Your part holds the fixed end of a leaf spring and sets its height. Below it is a pillar with an M5 x 0.8 hole, tapped 12 mm deep. The spring's underside sits 15.6 mm above the pillar's top, and must adjust by about a millimetre each way. A threaded collar 6 mm long jams on the pillar's top, round your part, to lock the height.

The spring is 12.7 mm wide with a 3.2 mm hole on the pillar's axis. An M3 screw clamps it from above and reaches 3.1 mm below its underside. The spring should be supported out to about 4.7 mm from the axis towards its free end. It loads the seat with up to 270 Nmm of bending, about a hundred times a second, and passes 1.2 A. A wall stands 10 mm from the axis. Quantity: 300 a year.

A flanged stud does both jobs: its thread sets the height and its flange seats the spring. I turn it from free-cutting steel and blacken it.

The flange is 10 mm across and 3 thick. Its 0.3 mm chamfer puts the edge of the support 4.7 mm from the axis. Two flats 8 mm across take a spanner; they should end up askew to the spring, or they shorten that support.

The M5 shank is 20 mm long, so 7.4 mm stands in the pillar at the set height. The M3 hole is tapped 4.5 mm deep and drilled to 6, so the screw can't bottom. The shank's first 1.5 mm is left plain, so that the two threads don't overlap. Where the drill runs on inside the M5 root, 270 Nmm over 5.4 mm³ is 50 MPa.

CAD program (CadQuery, mm):

```python
"""Saddle."""

import cadquery as cq

PITCH = {2.5: 0.45, 3: 0.5, 4: 0.7, 5: 0.8, 6: 0.5, 7: 1.0}
SMALL_M = 3
SADDLE_M = 5
LEAD_IN = {2.5: 0.3, 3: 0.4, 4: 0.5, 5: 0.5, 6: 0.35, 7: 0.6}
EDGE = 0.3
SADDLE_FLATS = (8, 3)
SADDLE_D, SADDLE_T = 10, 3
SADDLE_SHANK = 20
SADDLE_TAP = 4.5


def tap_drill(m):
    return round(m - PITCH[m], 2)


def drill_depth(m, tapped):
    """A blind hole is drilled three pitches deeper than its thread."""
    return round(tapped + 3 * PITCH[m], 1)


across, length = SADDLE_FLATS
flats = cq.Workplane("XY", origin=(0, 0, -SADDLE_T)).box(
    2 * SADDLE_D, across, length, centered=(True, True, False)
)

head = (
    cq.Workplane("XY")
    .circle(SADDLE_D / 2)
    .extrude(-SADDLE_T)
    .edges("%CIRCLE")
    .chamfer(EDGE)
    .intersect(flats)
)

shank = (
    cq.Workplane("XY")
    .circle(SADDLE_M / 2)
    .extrude(-(SADDLE_T + SADDLE_SHANK))
    .faces("<Z")
    .edges()
    .chamfer(LEAD_IN[SADDLE_M])
)

result = (
    head.union(shank)
    .faces(">Z")
    .workplane(origin=(0, 0, 0))
    .hole(SMALL_M, SADDLE_TAP)
    .faces(">Z")
    .workplane(origin=(0, 0, 0))
    .hole(tap_drill(SMALL_M), drill_depth(SMALL_M, SADDLE_TAP))
)
```
